A 48 kg tracked robot has a welded aluminium frame. This member closes the bottom of one side and carries the track there.

- It fits between two upright 25.4 mm square tubes of 6061, whose facing sides are 377.6 mm apart. Measure everything from the front one.
- A 6 mm track plate lies against its outer side, with holes for M6 bolts at 46, 185 and 324 mm, 12.7 mm above the member's underside.
- A 4 mm floor pan lies flat against the underside. It is held by M5 screws from below at 95 and 275 mm, on the centre line, and must come off again.
- Worst load: half the robot's weight, 235 N, at the middle bolt.
- Indoor use. Two are needed, once.

The rail has to weld to 6061 posts and lie flush with them, so it is the same 25.4 mm square 6061 tube, sawn square to 377.6 mm. With a 3.2 mm wall, 235 N at mid-span gives 235 x 378/4 = 22 N m and about 12 MPa, low enough for metal softened by welding.

Three 6.6 mm holes run right through from side to side for the track bolts. They lie at mid-height, where vertical bending stresses the walls least. The tube is 19 mm wide inside, so a 22 mm washer under each nut bears on the top and bottom walls and the bolt does not dish the side.

The pan's screws need threads in a closed tube. Two 7 mm holes in the underside take M5 rivet nuts, and a 9 mm countersink sets their heads flush so that the pan lies flat.

CAD program (CadQuery, mm):

```python
"""Low rail, drawn at its place along the robot: the front post's facing side is x = 255, the underside z = 33.3 and the centre line y = 0."""

import cadquery as cq

CLEAR = {3: 3.4, 4: 4.5, 5: 5.5, 6: 6.6, 8: 9.0}  # clearance holes, by thread
TUBE, TUBE_WALL = 25.4, 3.2
REAR_X = 658.0
MID_X, LOW_Z = 242.3, 46.0  # middles of the mid posts and the low tubes
PAN_Z = LOW_Z - TUBE / 2
LOW_BOLTS_X = (301.0, 440.0, 579.0)
PAN_SCREWS_X = (350.0, 530.0)
RIVET_NUT_D = 7.0
RIVET_NUT_HEAD = 9.0
THROUGH_WALL = TUBE_WALL + 1

start, end = MID_X + TUBE / 2, REAR_X - TUBE

result = (
    cq.Workplane("YZ", origin=(start, 0, LOW_Z))
    .rect(TUBE, TUBE)
    .rect(TUBE - 2 * TUBE_WALL, TUBE - 2 * TUBE_WALL)
    .extrude(end - start)
    .copyWorkplane(cq.Workplane("XZ", origin=(0, -TUBE / 2, LOW_Z)))
    .pushPoints([(x, 0) for x in LOW_BOLTS_X])
    .hole(CLEAR[6])
    .copyWorkplane(cq.Workplane(cq.Plane(origin=(0, 0, PAN_Z), xDir=(1, 0, 0), normal=(0, 0, -1))))
    .pushPoints([(x, 0) for x in PAN_SCREWS_X])
    .cskHole(RIVET_NUT_D, RIVET_NUT_HEAD, 90, depth=THROUGH_WALL)
)
```
